Design the valve that steers a pool robot by sending its pump's water to the rear, the left or the right. Heights are from the floor; angles from straight back.

- The impeller is 64.6 mm across, z 176 to 193, and blows upward on the valve's axis.
- Ports in the surrounding duct: rear ±36 degrees; sides 43 to 109 degrees each way. Chamber: 36.5 mm radius at its foot, roof underside at z 226.2, with a 6.4 mm pivot hole through 2.6 mm.
- The valve passes a hole of 35.9 mm radius at z 187 to 189.5.
- It rests on eighteen posts at 35.6 mm radius, tops at z 178.
- A 12-tooth pinion, module 1.5, stands 48 mm straight ahead of the valve's axis, z 177.5 to 182.5.
- Fixed stops: faces at 116 degrees each way, radii 36.3 to 40, z 183.2 to 187.
- Torque: 0.6 N m, 1.2 N m at a stop.
- Submerged; 30,000 a year.

The valve is an upturned cup round the impeller, with one window. Acetal lets it turn on the posts without grease.

The window spans 144 degrees. In the middle it opens the whole rear port and 29 degrees of each side port, whose thrusts cancel. The stop lug is 8 degrees wide, so the cup swings 112 degrees. There the window begins at 112 - 72 = 40 degrees: the rear port is covered with 4 degrees to spare and one side port is fully open.

A 52-tooth ring at the foot suits the pinion's distance. At a stop the lug takes 1.2/0.0374 = 32 N on about 6 mm², or 5 MPa.

The wall is about 2.5 mm thick and clears the blades by about 0.8 mm. A 6 mm pivot on the roof centres the top. The window is open upward, so the mould needs no slide.

The model, in CadQuery:

```python
"""Diverter."""

import math
import cadquery as cq

SHUT_OFF = 3  # the lean of faces on which a mould's halves shut
WALL = 2.6
ROUND, ROOT = WALL / 2, 0.8  # radii of the inside corners between walls, and at the roots of ribs and bosses


def polar(radius, angle):
    return radius * math.cos(math.radians(angle)), radius * math.sin(math.radians(angle))


VALVE_MODULE = 1.5
VALVE_TEETH = 52
VALVE_WINDOW = 72
VALVE_SILL = 192
VALVE_LUG = 4
VALVE_Z = (178, 225.5)
VALVE_R = 35.6


def lean(length, draft):
    return abs(length) * math.tan(math.radians(draft))


def turned(profile):
    """A profile of (radius, level) revolved about the upright axis."""
    return cq.Workplane("XZ").polyline(profile).close().revolve(360, (0, 0, 0), (0, 1, 0))


def peg(root, end, d, draft):
    """A boss, pin or hole, d across at its root."""
    return turned([(0, root), (d / 2, root), (d / 2 - lean(end - root, draft), end), (0, end)])


def gear(root, end, teeth, module, phase, tip=1.0, foot=1.25, backlash=0.3):
    """Involute teeth at 20 degrees, one of them at the angle phase; tip and foot in modules from the pitch circle."""
    pitch = module * teeth / 2
    base = pitch * math.cos(math.radians(20))
    low, high = pitch - foot * module, pitch + tip * module
    middle = (low + high) / 2

    def roll(r):
        angle = math.acos(min(base / r, 1))
        return math.tan(angle) - angle

    def at(r, k, side):
        half = math.degrees((math.pi * module / 4 - backlash / 2) / pitch + roll(pitch) - roll(r))
        return polar(r, phase + 360 * k / teeth + side * half)

    section = cq.Workplane("XY", origin=(0, 0, root)).moveTo(*at(low, 0, -1))
    for k in range(teeth):
        section = (
            section.threePointArc(at(middle, k, -1), at(high, k, -1))
            .lineTo(*at(high, k, 1))
            .threePointArc(at(middle, k, 1), at(low, k, 1))
        )
        if k < teeth - 1:
            section = section.lineTo(*at(low, k + 1, -1))
    return section.close().extrude(end - root)


def valve_window():
    """Open at the top, so that the mould needs no slide."""
    top = VALVE_Z[1] + 6
    height = top - VALVE_SILL

    def section(inset):
        shift = inset / math.sin(math.radians(VALVE_WINDOW))
        points = [(0, 0), polar(60, 90 - VALVE_WINDOW), (60, 60), (-60, 60), polar(60, 90 + VALVE_WINDOW)]
        return [(x, y + shift) for x, y in points]

    wedge = (
        cq.Workplane("XY", origin=(0, 0, VALVE_SILL))
        .polyline(section(lean(height, SHUT_OFF) - 0.8))
        .close()
        .workplane(offset=height)
        .polyline(section(-0.8))
        .close()
        .loft(ruled=True)
    )
    return wedge.cut(peg(VALVE_SILL - 1, VALVE_Z[1] + 7, 65.8, SHUT_OFF + 1))


def make_diverter():
    """A cup round the impeller, built about its own axis; z is the height from the floor, and +y points straight back.

    In the middle its window feeds the rear jet and part of both side jets, and a third of the way out the rear jet and one side.

    At either stop the whole flow leaves by one side, and its thrust of about 10 N turns the robot.
    """
    low, top = VALVE_Z
    valve = (
        gear(low, low + 4, VALVE_TEETH, VALVE_MODULE, 270, backlash=0.25)
        .union(peg(low + 1, top, 2 * VALVE_R + 0.18, 0.55))
        .edges(cq.selectors.NearestToPointSelector((0, 0, low + 4)))
        .fillet(ROOT)
    )
    pivot = turned([(0, top), (3, top), (2.95, top + 3), (2.4, top + 3.6), (0, top + 3.6)])
    lug = (
        cq.Workplane("XY", origin=(0, 0, low + 3))
        .polyline([
            polar(34.5, 90 - VALVE_LUG),
            polar(34.5, 90 + VALVE_LUG),
            polar(38.5, 90 + VALVE_LUG),
            polar(38.5, 90 - VALVE_LUG),
        ])
        .close()
        .extrude(5)
    )
    bore = (
        turned([(0, low), (34.2, low), (33.2, low + 1.5), (32.7, top - 2.5), (1.2, top - 2.5), (1.2, top + 1.5), (0, top + 1.5)])
        .edges(cq.selectors.RadiusNthSelector(1))
        .fillet(ROUND)
    )
    return valve.union(pivot).union(lug).cut(bore).cut(valve_window())


result = make_diverter()
```
